On top of an electrode changer, a plate 190 mm wide and 612 mm deep carries the arm's drive, an air valve and a connection box, which need a cover against oil mist and hands. This part forms the front, left and rear walls. From the plate's front left corner, the drive is 60 mm square and 178 mm tall with its axis 127 mm right and 57 mm back; the valve comes within 12 mm of the left edge. A separate lid, with the right wall folded onto it, rests on pillars 195.5 mm tall; its top is at 197 mm and its right face at 185 mm. The two are joined for good and lift off together. Quantity: 60 a year.

Three walls in one piece save two corner joints, so I bend them from a single strip of 1.5 mm steel sheet. It carries no load beyond its own handling.

The left wall stands 3 mm in from the plate's edge, which leaves 7.5 mm to the valve. The front wall stands 12 mm back, which leaves 13.5 mm to the drive. The rear wall is flush with the plate's end. A 16 mm chamfer breaks the front left corner, so the strip has one square bend and two of 45°.

The upper edges, and the two ends at the right, stop 1.6 mm short of the lid's outer faces. The sheets then meet edge to edge as an open corner, which is easy to weld from outside before powder coating. The pillars hold the lid, so the walls need no flanges or screw holes.

The model, in CadQuery:

```python
"""Changer case, drawn in the machine's coordinates: x to the right, y to the rear, z up.
The plate's front left corner lies at x = -865, y = -212, and its top at z = 1815."""

import math
import cadquery as cq

THIN = 1.5
SEAM = 0.1  # each edge of a welded corner stands back by this
POST_Y = (70, 400)
TOP_Z = 1815
CASE_X, CASE_FRONT, CASE_TOP = (-862, -680), -200, 2012

left, right = CASE_X
rear = POST_Y[1]
bevel = 16
back = THIN + SEAM
height = CASE_TOP - back - TOP_Z
bend = 2 * THIN  # outer radius of the bends
slope = math.tan(math.radians(22.5))


def wall_block(inset, end, radius):
    """The case plan, inset from its show side, with rounded bends."""
    x, front = left + inset, CASE_FRONT + inset
    plan = [
        (end, rear - inset),
        (x, rear - inset),
        (x, CASE_FRONT + bevel + inset * slope),
        (left + bevel + inset * slope, front),
        (end, front),
    ]
    return (
        cq.Workplane("XY", origin=(0, 0, TOP_Z))
        .polyline(plan).close()
        .extrude(height)
        .edges("|Z and (not >X)").fillet(radius)
    )


case = wall_block(0, right - back, bend).cut(wall_block(THIN, right, bend - THIN))

# bends are relieved where they run into a closed corner
s = bend * slope
d = s * math.sqrt(0.5)
y1, x2 = CASE_FRONT + bevel, left + bevel
reliefs = (
    cq.Workplane("XY", origin=(0, 0, TOP_Z + height - THIN / 2))
    .polyline([(left, rear), (left, rear - bend), (left + bend, rear - bend), (left + bend, rear)]).close()
    .polyline([(left, y1), (left, y1 + s), (left + bend, y1 + s), (left + d, y1 - d)]).close()
    .polyline([(x2, CASE_FRONT), (x2 - d, CASE_FRONT + d), (x2 + s, CASE_FRONT + bend), (x2 + s, CASE_FRONT)]).close()
    .extrude(THIN)
)

result = case.cut(reliefs)
```
